- Joins a gripper to the wrist shaft above it, and closes the top of the gripper's air cylinder.
- Datum: centre of its top face.
- Shaft: 10 mm, reaching 19 mm down. On its −y side, 12 mm below the datum, it has a hole 3.6 mm wide and 2 mm deep.
- Gripper body: 26 × 38 mm (x, y), top face 26 mm below the datum, M3 threads at (±8.5, ±14.5). Its cylinder mouth is 19 mm wide, sealed by a ring, at up to 6 bar. The piston returns against this part.
- The gripper must come off as a unit, and always go back at the same angle.
- A caught jaw brings 190 N sideways along x, 178 mm below the datum.
- Needed: 400 a year.

A block with the gripper's own outline, 26 × 38 mm, can be sawn from flat bar. Its lower face is then milled flat and smooth, as the ring would leak on a saw cut; the rest is holes. 6061 is light and holds threads well enough here.

The shaft's bore is blind, 21 mm deep with a flat floor, and reamed to full size for at least 19.5 mm. The 5 mm left under it seals the cylinder below and stops the piston. A caught jaw tilts the block on the shaft with about 32 N m. Spread along the 19 mm of shaft in the bore, that peaks near 53 MPa, which the alloy stands.

An M5 thread from the −y side takes a screw whose point stands in the shaft's hole. It fixes height and angle together, and one screw frees the gripper. For the point to meet the hole, the bore runs 2 mm deeper than the shaft: a reamer's lead leaves about the last millimetre narrow, so in a bore that ended level with the shaft, the shaft would stop short and its hole miss the point by as much.

Four M3 screws pass down through the block, their heads sunk 4 mm. The caught jaw loads the two on one side with some 0.6 kN each; air at 6 bar adds only about 40 N.

The model, in FreeCAD:

```python
"""Gripper clamp. The origin lies 200 mm above the centre of its top face; z is up."""

import FreeCAD as App
import Part
from FreeCAD import Vector

Y = Vector(0, 1, 0)
Z = Vector(0, 0, 1)
CLEARANCE = {3: 3.4, 4: 4.5, 5: 5.5, 6: 6.6, 8: 9, 10: 11}
LEAD_IN = 0.5


def drilled(d, depth, way, points, head, sink):
    """Plain holes, counterbored sink deep."""
    cutters = []
    for point in points:
        cutters.append(Part.makeCylinder(d / 2, depth, point, way))
        cutters.append(Part.makeCylinder(head / 2, sink, point, way))
    return cutters


def reamed(d, depth, way, points):
    """H7 seats with a lead-in; blind ones have a flat floor."""
    cutters = []
    for point in points:
        cutters.append(Part.makeCylinder(d / 2, depth, point, way))
        cutters.append(Part.makeCone(d / 2 + LEAD_IN, d / 2, LEAD_IN, point, way))
    return cutters


def tapped(d, depth, way, points):
    """Threads, cut at their nominal diameter."""
    return [Part.makeCylinder(d / 2, depth, point, way) for point in points]


def both(value):
    return (-value, value)


BAR_CORNER = 2  # of drawn aluminium bar
SMALL_BORE = 10
WRIST_SHAFT_END = -219
SHAFT_ROOM = 2  # under the shaft, for the reamer's lead; the bore is full size for at least 19.5
DOG_Z = 7
GRIP_X = 13
GRIP_Y = 19
CLAMP_TOP = -200
GRIP_TOP = -226
GRIP_SCREWS = [(x, y) for x in both(8.5) for y in both(14.5)]
CLAMP_HOLES = {
    "shaft": reamed(SMALL_BORE, CLAMP_TOP - WRIST_SHAFT_END + SHAFT_ROOM, -Z, [Vector(0, 0, CLAMP_TOP)]),
    "screws": drilled(CLEARANCE[3], CLAMP_TOP - GRIP_TOP, -Z, [Vector(x, y, CLAMP_TOP) for x, y in GRIP_SCREWS], head=6.5, sink=4),
    "set screw": tapped(5, GRIP_Y - SMALL_BORE / 2 + 1, Y, [Vector(0, -GRIP_Y, WRIST_SHAFT_END + DOG_Z)]),
}


def make_gripper_clamp():
    clamp = Part.makeBox(2 * GRIP_X, 2 * GRIP_Y, CLAMP_TOP - GRIP_TOP, Vector(-GRIP_X, -GRIP_Y, GRIP_TOP))
    clamp = clamp.makeFillet(BAR_CORNER, [e for e in clamp.Edges if e.BoundBox.ZLength > 1])
    for cutters in CLAMP_HOLES.values():
        for cutter in cutters:
            clamp = clamp.cut(cutter)
    return clamp.removeSplitter()


result = make_gripper_clamp()
Part.show(result)
```
